The rear of a pump unit's box must be closed, while two motor drivers inside need a way out for their heat. It carries only two cable glands.

Measure x from the middle and heights from the top of the tray. The tray ends at the panel's outer face and has M4 threads at x = ±70, 11.5 mm in front of that face. The drivers start 26.5 mm in front of it and are 25 mm high.

A cover goes on from above. Its side walls are 209 mm apart and its ceiling is at 84 mm. A lip hangs down outside the panel to a height of 75.5 mm.

The M12 glands sit at x = -75 and -47, height 52.5, with nuts 18 mm across flats inside. Nothing in the box runs on more than 24 V. Make 300 a year.

An L of 1.52 mm DC01 steel closes the rear and brings its own fixing foot, so no brackets are needed. It is laser cut, bent once and powder coated.

The panel is 207.5 mm wide and 82 mm high. That leaves 2 mm under the cover's ceiling, while the cover's lip overlaps its upper edge by 6.5 mm. The lip lies against the panel with no room for paint, so it has to spring a little. The foot is 18 mm deep and ends 8.5 mm short of the drivers. Two 4.5 mm holes in it take the M4 screws.

Warm air rises from the drivers, so eleven slots start just below their tops and run up 40 mm, ending below the lip. Together they open about 17 cm². Each is 4 mm wide, too narrow for a finger, with 5 mm of steel between them. They stand to the right of the two 12.2 mm gland holes and leave room for the nuts.

The part in build123d (millimetres):

```python
"""Pump back. The top of the tray is at z = 14.53 and the panel's outer face at y = 38.48; the front of the box lies toward -y."""

from functools import cache
from math import radians, tan
from build123d import *

X, Y, Z = Vector(1, 0, 0), Vector(0, 1, 0), Vector(0, 0, 1)
THICK = 1.52
BEND = 1.5
COAT = 0.25  # room inside a bent cover, for its powder coat and the scatter of its bends
CLEARANCE = {3: 3.4, 4: 4.5, 5: 5.5, 6: 6.6}
VENT_W = 4
BOX_HALF = 106
BOX_Y = (-209, 40)
BOX_TOP = 100
TRAY_Z = 5
TRAY_T = 9.53
TRAY_TOP, TRAY_HALF = TRAY_Z + TRAY_T, BOX_HALF - THICK - COAT
BACK_SCREWS, GLANDS_AT = [(x, 27) for x in (-70, 70)], ((-75, 67), (-47, 67))
BACK_VENTS_AT, BACK_VENTS, BACK_VENT_PITCH, BACK_VENT_L = (35, 58), 11, 9, 40


def at(point, way=Z, x_dir=None):
    """A place at point whose z axis points along way."""
    return Plane(Vector(point), x_dir=x_dir, z_dir=way).location


def level(points, z):
    return [(a, b, z) for a, b in points]


def across(half):
    return (-half, half)


def outline(corners):
    """A flat face through corners (a, b) or (a, b, radius)."""
    with BuildSketch(mode=Mode.PRIVATE) as sketch:
        Polygon(*[c[:2] for c in corners], align=None)
        for c in corners:
            if len(c) > 2 and c[2]:
                fillet(sketch.vertices().sort_by_distance((*c[:2], 0))[0], c[2])
    return sketch.sketch


SECTION = {"x": Plane.YZ, "y": Plane.XZ, "z": Plane.XY}  # corners are (y, z), (x, z) and (x, y)


def sweep_along(axis, face, span, mode=Mode.ADD):
    way = {"x": X, "y": Y, "z": Z}[axis]
    extrude(Location(way * min(span)) * (SECTION[axis].location * face), abs(span[1] - span[0]), dir=way, mode=mode)


def turned(profile, places=(Location(),), mode=Mode.ADD):
    """The profile (radius, z) revolved, at each of the places."""
    with BuildPart(mode=Mode.PRIVATE) as body:
        revolve(Plane.XZ.location * outline(profile), Axis.Z)
    with Locations(*places):
        add(body.part, mode=mode)


def holes(points, way, profile):
    """Holes that enter at the points and run along way; profile is (diameter, depth) from the mouth on."""
    section = [(0, 0), *((d / 2, depth) for d, depth in profile)] + [(0, profile[-1][1])] * bool(profile[-1][0])
    turned(section, [at(p, way) for p in points], Mode.SUBTRACT)


def drilled(points, way, d, depth, point=False):
    holes(points, way, [(d, 0), (d, depth)] + [(0, depth + 0.3 * d)] * point)


def clearance(points, way, size, depth):
    drilled(points, way, CLEARANCE[size], depth)


def folded(axis, corners, span, t, radii=None):
    """Bent sheet: its outer face runs anticlockwise through the corners, the metal lies inside."""
    points = [Vector(c) for c in corners]
    ways = [(b - a).normalized() for a, b in zip(points, points[1:])]
    inward = [Z.cross(way) for way in ways]
    with BuildSketch(mode=Mode.PRIVATE) as sketch:
        with BuildLine():
            for depth in (0, t):
                start = points[0] + inward[0] * depth
                for k, corner in enumerate(points[1:-1]):
                    outer = (radii[k] if radii else BEND) + t
                    back = outer * tan(radians(ways[k].get_angle(ways[k + 1])) / 2)
                    a, b = corner - ways[k] * back + inward[k] * depth, corner + ways[k + 1] * back + inward[k + 1] * depth
                    Line(start, a)
                    TangentArc(a, b, tangent=ways[k])
                    start = b
                Line(start, points[-1] + inward[-1] * depth)
            Line(points[0], points[0] + inward[0] * t)
            Line(points[-1], points[-1] + inward[-1] * t)
        make_face()
    sweep_along(axis, sketch.sketch, span)


BACK_Y = BOX_Y[1] - THICK


@cache
def make_pump_back():
    # Closes the pump box; takes the link cables and lets the drivers' heat out
    with BuildPart() as back:
        folded("x", [(BACK_Y - 18, TRAY_TOP), (BACK_Y, TRAY_TOP), (BACK_Y, BOX_TOP - THICK - 2)], across(TRAY_HALF - 0.5), THICK)
        clearance(level(BACK_SCREWS, TRAY_TOP), Z, 4, THICK)
        drilled([(x, BACK_Y, z) for x, z in GLANDS_AT], -Y, 12.2, THICK)
        with BuildSketch(Plane.XZ.offset(-BACK_Y)):
            with Locations(BACK_VENTS_AT), GridLocations(BACK_VENT_PITCH, 0, BACK_VENTS, 1):
                SlotOverall(BACK_VENT_L, VENT_W, rotation=90)
        extrude(amount=THICK, mode=Mode.SUBTRACT)
    return back.part


result = make_pump_back()
```
